- Job: in a solenoid water valve, it presses a rubber tip on a pilot hole and is drawn off it by a coil.
- Datum: the pilot hole's face, with heights along the axis.
- Guide: a closed plastic tube, 8.7 mm bore at its mouth, 8.26 mm at its end 25 mm up. A fixed steel pole, 8 mm across, lies 0.8 mm behind that end.
- Travel: 2 mm, up to the tube's end.
- Tip: 1.5 mm thick over the hole. Its socket is 5 mm across and 1.2 mm deep, behind a 4 mm neck 1.4 mm long.
- Spring: 3 mm outside, 12 mm long with the valve shut and 10 mm open, pressing against the tube's end.
- Lift: 0.75 N at most against water, spring and friction; the coil has little to spare.
- Always in drinking water. 2,000 a year.

Coil force is scarce, so the plunger should fill the tube with magnetic steel. Stainless 430 is magnetic and stands drinking water; 304 would hardly be drawn.

The length follows from the tube: 25 mm less 1.5 mm of tip and 2 mm of travel leaves 21.5 mm. At 8 mm across it matches the pole and still has 0.13 mm of room on each side at the tube's narrow end.

The spring sits in a pocket, 3.3 mm across and 10 mm deep, in the upper end. Fully lifted, the spring is just 10 mm long and disappears into it, so the flat end can reach the stop.

At the lower end a 5 mm knob on a 4 mm neck holds the tip without glue. A 0.6 mm chamfer spreads the rubber as it is pushed on. The plunger is turned from bar, the knob in a second chucking, and tumbled, since a burr would drag in the tube.

CAD program (CadQuery, mm):

```python
"""Plunger. Its knob holds the rubber tip.
z = 0 is the knob's end, 1.5 mm above the pilot hole's face with the valve shut."""

import cadquery as cq

PLUNGER_D = 8
PLUNGER_L = 21.5
PLUNGER_BORE = 10
KNOB_D = 5
KNOB_L = 1.2
KNOB_LEAD = 0.6
NECK_D = 4
NECK_L = 1.5
SPRING_POCKET = 3.3

shoulder = KNOB_L + NECK_L

result = (
    cq.Workplane("XY")
    .circle(KNOB_D / 2)
    .extrude(KNOB_L)
    .faces("<Z")
    .chamfer(KNOB_LEAD)
    .union(cq.Workplane("XY", origin=(0, 0, KNOB_L)).circle(NECK_D / 2).extrude(NECK_L))
    .union(cq.Workplane("XY", origin=(0, 0, shoulder)).circle(PLUNGER_D / 2).extrude(PLUNGER_L - shoulder))
    .faces(">Z")
    .workplane()
    .hole(SPRING_POCKET, PLUNGER_BORE)
)
```
